A block-type current transformer for 1000 A needs its primary conductor, which passes once through two ring cores and is then cast into epoxy with them. Measure y from the transformer's base and z along the cores' axis, from midway between them. That axis lies at y 118. The wound rings have a clear bore of 66 mm and an outside of 120, and fill z 6 to 46 on both sides. At least 12 mm of resin must separate conductor and windings, and 20 mm must cover it toward the end faces at z ±118.5. Outside bars bolt onto flat seats at y 225, with M10 bolts at z ±37 and ±62; nothing can be reached behind the seats. Faults bring 20 kA for 1 s. 800 pieces a year.

The conductor enters and leaves on the same face, so it becomes one turn of flat bar: a pad, a leg down, a run through both cores, a leg up and the second pad. Bending one copper bar avoids joints inside the resin, where no one could tighten them.

The bar is 40 x 10: 1000 / 400 = 2.5 A/mm², and 3.3 across a bolt hole. Its half diagonal is 20.6 mm, which leaves 12.4 mm of resin in the 33 mm radius of the bore. A 50 x 8 bar has the same copper but would leave under 8.

The legs stand at z ±92. Their outer faces at 97 keep 21.5 mm of resin to the ends. The bends have a 12 mm inside radius, and start beyond the outermost holes, so the pads stay flat there. A gap of 28 mm parts the two pads. A finished ring, whose wall is 27 x 40, can't be threaded through it, so the rings are slipped on before the bar's last two bends, or wound in place round it. Since nuts can't be reached, the four holes are tapped M10 through the full 10 mm. Silver plating keeps the joints' resistance low.

The part in build123d (millimetres):

```python
"""Transformer primary."""

from math import atan2, cos, degrees, radians, sin
from build123d import *

def polar(radius, angle, centre=(0, 0)):
    return centre[0] + radius * cos(radians(angle)), centre[1] + radius * sin(radians(angle))


def heading(a, b):
    return degrees(atan2(b[1] - a[1], b[0] - a[0]))


def grid(us, vs):
    return [(u, v) for u in us for v in vs]


def both(*values):
    return [side * v for v in values for side in SIDES]


SIDES = (-1, 1)
T = 2  # default thickness, not used for this bar
CT_H = 225
CT_PAD_HOLES = (37, 62)
PRIMARY_W = 40
PRIMARY_T = 10
PRIMARY_R = 12
PRIMARY_HALF = 92
PAD_GAP = 28
CT_CORE_Y = 118
BAR_T = 8
BAR_R = 10
CUT = Mode.SUBTRACT


def at_x(x):
    """Sketch plane for (y, z)."""
    return Plane.YZ.offset(x)


def at_y(y):
    """Sketch plane for (x, z)."""
    return Plane.XZ.offset(-y)


def onward(plane):
    """Features run from their plane along the positive axis."""
    return Vector(*map(abs, plane.z_dir))


def outline(plane, corners):
    """A closed outline through corners (u, v), or (u, v, radius) where they are rounded; a negative radius is a chamfer."""
    with BuildSketch(plane) as sketch:
        Polygon(*[c[:2] for c in corners], align=None)
        for corner in corners:
            if len(corner) == 3:
                (fillet if corner[2] > 0 else chamfer)(sketch.vertices().sort_by_distance((*corner[:2], 0))[0], abs(corner[2]))
    return sketch.sketch


def folded(path, t=T, radius=None):
    """Corners of the section of a folded strip, whose metal lies to the left of the path."""
    radius = radius or t
    ways = [heading(a, b) for a, b in zip(path, path[1:])]
    face, back = [path[0]], [polar(t, ways[0] + 90, path[0])]
    for corner, before, after in zip(path[1:], ways, ways[1:]):
        turn = (after - before + 180) % 360 - 180
        face.append((*corner, radius + t * (turn > 0)))
        back.append((*polar(t / cos(radians(turn / 2)), before + turn / 2 + 90, corner), radius + t * (turn < 0)))
    return [*face, path[-1], polar(t, ways[-1] + 90, path[-1]), *reversed(back)]


def bar_section(path, t=BAR_T, radius=BAR_R):
    """Corners of a bar that is bent along a centre line."""
    edge = [corner[:2] for corner in folded(path[::-1], t / 2)[len(path):]]
    return folded(edge, t, radius)


def prism(plane, corners, length, mode=Mode.ADD):
    extrude(outline(plane, corners), length, dir=onward(plane), mode=mode)


def prism_across(corners, half, mode=Mode.ADD):
    """A section in (y, z) from x = -half to half."""
    prism(at_x(-half), corners, 2 * half, mode)


def rounds(plane, spots, d, length, mode=Mode.ADD):
    with BuildSketch(plane) as sketch:
        with Locations(*spots):
            Circle(d / 2)
    extrude(sketch.sketch, length, dir=onward(plane), mode=mode)


def holes(plane, spots, d, depth=T):
    rounds(plane, spots, d, depth, CUT)


PRIMARY_ARM = [(CT_H - PRIMARY_T / 2, PAD_GAP / 2), (CT_H - PRIMARY_T / 2, PRIMARY_HALF), (CT_CORE_Y, PRIMARY_HALF)]
PRIMARY_PATH = PRIMARY_ARM + [(y, -z) for y, z in reversed(PRIMARY_ARM)]


def primary_section():
    """One turn of bar through the cores; its ends are the pads."""
    return bar_section(PRIMARY_PATH, PRIMARY_T, PRIMARY_R)


with BuildPart() as primary:
    prism_across(primary_section(), PRIMARY_W / 2)
    holes(at_y(CT_H - PRIMARY_T), grid([0], both(*CT_PAD_HOLES)), 10, PRIMARY_T)

result = primary.part
```
